This part holds one motor of a racing quadcopter out from the centre. Four per craft, 20,000 a year.

Take the motor's axis as datum, with x pointing outward.

- Motor: foot 20.2 mm across, four M3 screws from below on a 16 mm circle, at 45 degrees to x. On the axis, a 4.7 mm screw head hangs 1 mm below the foot and must be reached with a key from underneath. The motor's bell is 28 mm across.
- Centre: two plates clamp the arm's faces, with M3 screws at x = -74.1 and -85.1. Their edge is at x = -67.7. A receiver 3.5 mm thick lies between them.
- The opposite arm begins at a plane that crosses the axis at x = -95.2, its normal 40.9 degrees from x.
- Three 1.6 mm leads run along the top.

The motor pulls up with 16.5 N and should rise no more than 1 mm. It hits gates and gets replaced.

A flat bar with holes can be routed from sheet and thrown away after a crash. I use 4 mm phenolic laminate, which gives the 3.5 mm receiver half a millimetre of room.

The shank is 8.6 mm wide: three leads take 4.9 mm, and a wider bar would block more of the propeller's stream. It widens to almost 14 mm at the root to make up for the screw holes. At the outer hole 8.4 mm of width is left, and the stress is at most 16.5 x 74.1 / 22.4 = 55 MPa, which the laminate bears.

Stiffness is the shortfall. The motor rises 16.5 x 67.7³ / (3 x 7,500 x 45.9) = 5 mm, not 1 mm. The same outline in a 60 GPa laminate would give 0.6 mm, and flight needs that.

Two blunt horns reach past the bell's outline, so a flat gate meets them before it meets the bell. A 7 mm hole on the axis lets the key through. The root's end face stops 0.15 mm short of the opposite arm's plane.

CAD program (build123d, mm):

```python
"""Arm. Origin on the motor's axis, +x outward."""

import math
from build123d import *

MOTOR_X, MOTOR_Y = 72, 76.5
STUD_X, STUD_Y = 16, 28  # outer arm screws; like the motor's place, from the craft's centre
ARM_SCREW_PITCH = 11
ARM_T = 4
EDGE_BREAK = 0.3
ARM_ANGLE = math.degrees(math.atan2(MOTOR_Y - STUD_Y, MOTOR_X - STUD_X))
ARM_REACH = math.hypot(MOTOR_X - STUD_X, MOTOR_Y - STUD_Y)
SHANK_W = 8.6
ARM_TIP = ARM_REACH + STUD_X / math.cos(math.radians(ARM_ANGLE)) - 0.2  # the roots meet on the centre plane
ROOT_W = 14
ARM_SIDE = [(16.2, 9.2, 2), (11.4, 16.2, 2), (3, 12, 12), (-9, 12, 10), (-25, SHANK_W / 2, 40), (-55, SHANK_W / 2, 40),
            (ROOT_W / 2 / math.tan(math.radians(90 - ARM_ANGLE)) - ARM_TIP, ROOT_W / 2, 2)]  # x, y, corner radius
HORN_GAP = (11.3, 0, 12)
M3_CLEAR = 3.2
SHAFT_RELIEF = 7
MOTOR_PCD = 16  # FPV motor foot 16 x 16: four M3, both pairs 16 across


def rounded(corners):
    """A face through corners (x, y, radius)."""
    with BuildSketch(mode=Mode.PRIVATE) as sketch:
        points = [c[:2] for c in corners]
        turn = sum(a[0] * b[1] - a[1] * b[0] for a, b in zip(points, points[1:] + points[:1]))
        Polygon(*(points if turn > 0 else points[::-1]), align=None)
        for x, y, radius in corners:
            if radius:
                fillet(sketch.vertices().sort_by_distance((x, y, 0))[0], radius)
    return sketch.sketch.face()


with BuildPart() as arm:
    with BuildSketch():
        add(rounded([HORN_GAP, *ARM_SIDE, (-ARM_TIP, 0, 2), *[(x, -y, r) for x, y, r in ARM_SIDE[::-1]]]))
        Circle(SHAFT_RELIEF / 2, mode=Mode.SUBTRACT)
        with PolarLocations(MOTOR_PCD / 2, 4, start_angle=45):
            Circle(M3_CLEAR / 2, mode=Mode.SUBTRACT)
        with Locations((-ARM_REACH, 0), (-ARM_REACH - ARM_SCREW_PITCH, 0)):
            Circle(M3_CLEAR / 2, mode=Mode.SUBTRACT)
    extrude(amount=ARM_T)
    chamfer(arm.faces().sort_by(Axis.Z)[-1].outer_wire().edges(), EDGE_BREAK)

result = arm.part
```
